- Centre of a sack gripper: everything hangs from it or stands on it. Datum is its middle; x points to the jaws, y along the sack.
- Above: round adapter foot, 158 mm with a 60 bore; four M12 threads on a 125 circle at 30, 150, 210 and 330°; 10 mm pins at (0, ±62.5).
- Below: two slotted beams for M8 nuts, 40 wide, along y at x = ±180. Press cylinder with M8 threads at (±14, ±20).
- On top, with M4 screws: valves at (±125, ±22); sensor box, 30 wide, at (±87, −104); air block, 26 wide, at (29, 114) and (−29, 98). Hose eye, M10, at (−80, −62).
- About 113 kg hangs from it, 2.2 kN when the robot accelerates.
- Each kilogram saved is payload.
- 150 a year.

The beams' outer edges set the length at 400 mm, and the air and sensor boxes the width at 250.

Half of 2.2 kN pulls at each beam, 126 mm outside the nearest adapter screws. That bends a 15 mm plate with 17 N/mm² between the screws' holes, so strength is no issue; the thickness gives stiffness and enough thread for the M10 eye. In aluminium the plate weighs 4 kg, in steel it would be nearly 12.

Each beam gets three 9 mm holes, at y = 0 and ±75. The press cylinder's screws are countersunk, because their heads reach under the adapter's foot. The pin holes are reamed through, so the gripper returns to the same place after service.

The outline is laser-cut. The holes are drilled, tapped and reamed in a jig, which ties the pins to the beams. Both edges are chamfered 0.5 mm and the plate is anodised.

The model, in CadQuery:

```python
"""Gripper plate. The origin is in the middle of its underside, and z points up to the adapter."""

import math
import cadquery as cq

EDGE = 0.5  # chamfer on turned and cut edges
CLEAR = {4: 4.5, 6: 6.6, 8: 9, 10: 11, 12: 13.5, 16: 17.5, 20: 22}


def polar(length, angle, start=(0, 0)):
    return (start[0] + length * math.cos(math.radians(angle)), start[1] + length * math.sin(math.radians(angle)))


def circle_of(d, count, first=0):
    return [polar(d / 2, first + 360 * k / count) for k in range(count)]


def corners(x, y):
    return [(x, y), (-x, y), (-x, -y), (x, -y)]


TOOL_PINS = circle_of(125, 2, 90)
ADAPTER_SPOTS = [polar(62.5, a) for a in (30, 150, 210, 330)]
TOP_PLATE, TOP_PLATE_THICK = (400, 250), 15
BEAM_AT = 180
BEAM_SPOTS = corners(BEAM_AT, 75) + [(BEAM_AT, 0), (-BEAM_AT, 0)]
PRESS_SPOTS = corners(14, 20)
VALVE_AT = 125
VALVE_SPOTS = [(0, 22), (0, -22)]
AIR_BLOCK_AT = 106
AIR_BLOCK_SPOTS = [(29, 8), (-29, -8)]
SENSOR_BOX_AT = -104
SENSOR_BOX_SPOTS = [(87, 0), (-87, 0)]
DECK_EYE = (-80, -62)
THREADED_SPOTS = (
    [(side * VALVE_AT, y) for side in (1, -1) for x, y in VALVE_SPOTS]
    + [(x, SENSOR_BOX_AT) for x, y in SENSOR_BOX_SPOTS]
    + [(x, AIR_BLOCK_AT + y) for x, y in AIR_BLOCK_SPOTS]
)

blank = (
    cq.Workplane("XY")
    .box(*TOP_PLATE, TOP_PLATE_THICK, centered=(True, True, False))
    .edges("|Z").fillet(8)
    .faces("|Z").edges().chamfer(EDGE)
)

result = (
    blank.faces(">Z").workplane(origin=(0, 0, 0))
    .pushPoints(BEAM_SPOTS).hole(CLEAR[8])
    .pushPoints(ADAPTER_SPOTS).hole(CLEAR[12])
    .pushPoints(PRESS_SPOTS).cskHole(CLEAR[8], 2 * CLEAR[8], 90)
    .pushPoints(THREADED_SPOTS).hole(4)
    .pushPoints([DECK_EYE]).hole(10)
    .pushPoints(TOOL_PINS).hole(10)
)
```
